- Two of these hold a long upright gas tube to its panel, so that it neither shakes nor gets pulled out of line. Each box has two such places.
- Tube: 6.35 mm outside, electropolished stainless steel that must not be scratched. Its axis is 21 mm in front of the panel.
- The panel is 8 mm thick, with two M5 through threads 12 mm either side of the tube's axis. Screws may not stick out behind it.
- Free space round the tube: 35 mm to each side, and 24 mm up and down from the screws.
- Load: a 50 N pull by hand, in any direction across the tube.
- Indoors, room temperature, wiped with alcohol.
- 800 a year.

A polished tube calls for a plastic grip, so the clamp is acetal, which is hard enough to hold its shape and soft enough not to mark steel. Two like halves face each other round the tube, so there is only one part to make and no way to mix them up.

Each half is milled from 15 mm plate, 40 mm wide, with half the tube's bore in one edge, which a 6 mm cutter fits. A laser would leave the bore tapered in plate this thick, and acetal burns easily and gives off formaldehyde. It is 20.75 mm high. The rear half thus sets the axis at 21 mm from the panel, and 0.5 mm stays open between the halves, so the screws squeeze the tube and not just the blocks.

Two 5.5 mm holes are drilled through for M5 screws. About 6 mm of plastic is left between hole and tube. Both halves together are 42 mm deep, so a 50 mm screw fills the panel's 8 mm thread and ends flush. The 50 N pull presses on 6.35 x 15 mm, only 0.5 MPa.

The model, in OpenSCAD:

```openscad
// Tube clamp. One of two like halves; the tube runs along z.

$fn = 96;

DEEP = 350;
T = 3;
CLEAR = [[4, 4.5], [5, 5.5], [6, 6.6], [8, 9]];
TUBE = 6.35;
AXIS = 11;
POST_L = 10;
PANEL_T = 8;
LOW_RISER = [10, 27];
PANEL_Y = DEEP - T - POST_L - PANEL_T;
REAR = PANEL_Y - LOW_RISER[0] - AXIS;
TUBE_CLAMP = [40, 15];
TUBE_CLAMP_SCREW = 12;
TUBE_CLAMP_GAP = 0.5;
eps = 0.01;

// A cutter on the z axis, a little longer than the hole at both ends.
module bore(d, z0, z1) {
    translate([0, 0, z0 - eps])
        cylinder(d = d, h = z1 - z0 + 2 * eps);
}

// A box between two values on each axis.
module block(x, y, z) {
    translate([x[0], y[0], z[0]])
        cube([x[1] - x[0], y[1] - y[0], z[1] - z[0]]);
}

module tube_clamp_blank() {
    wide = TUBE_CLAMP[0];
    thick = TUBE_CLAMP[1];
    difference() {
        block([-wide / 2, wide / 2], [TUBE_CLAMP_GAP / 2, PANEL_Y - REAR], [0, thick]);
        bore(TUBE, 0, thick);
    }
}

difference() {
    tube_clamp_blank();
    for (x = [-TUBE_CLAMP_SCREW, TUBE_CLAMP_SCREW])
        translate([x, 0, TUBE_CLAMP[1] / 2])
            rotate([90, 0, 0])
                bore(lookup(5, CLEAR), REAR - PANEL_Y, 0);
}
```
